Eight levelling feet carry a cutting machine of 2.6 t with a sheet of 710 kg on it. This is the pad that stands on the floor.

- Load: 8.2 kN, taking it that only four feet bear on an uneven floor.
- Pressure on the concrete: below 0.5 MPa.
- An M20 stud stands upright in the pad's centre, its lower end 3 mm above the floor, and must not turn when the nut above it is set.
- The levelling nut's underside is 43 mm above the floor in the middle position. It must be able to go at least 5 mm lower.
- Workshop floor with oil, water and metal dust.
- 1,600 a year.

The pad spreads one stud's load over the floor and gives the stud a firm hold. At 0.5 MPa a disc of about 146 mm would just do. I take 200 mm, which brings the pressure down to 8,200 / 31,100 = 0.26 MPa.

The height is 35 mm. That gives the M20 stud 1.6 diameters of thread and leaves 8 mm below the nut for levelling. Bending is slight. The floor's push on the disc acts on average 57 mm out from the hole's edge. Even if the 63 mm round the hole held all of it, 8,200 x 57 / 63 over 35² / 6 is about 36 MPa, and S235 yields above 200.

Being round, it is turned from a sawn slice of S235 in two chuckings and then painted. The thread goes right through, and threadlocker keeps the stud from turning. The upper edge has a 2 mm chamfer.

The part in CadQuery (millimetres):

```python
"""Foot pad."""

import cadquery as cq

FOOT_D = 200
FOOT_H = 35
FOOT_CHAMFER = 2
FOOT_THREAD = 20

result = (
    cq.Workplane("XY")
    .circle(FOOT_D / 2)
    .extrude(FOOT_H)
    .faces(">Z")
    .edges()
    .chamfer(FOOT_CHAMFER)
    .faces(">Z")
    .workplane()
    .hole(FOOT_THREAD)
)
```
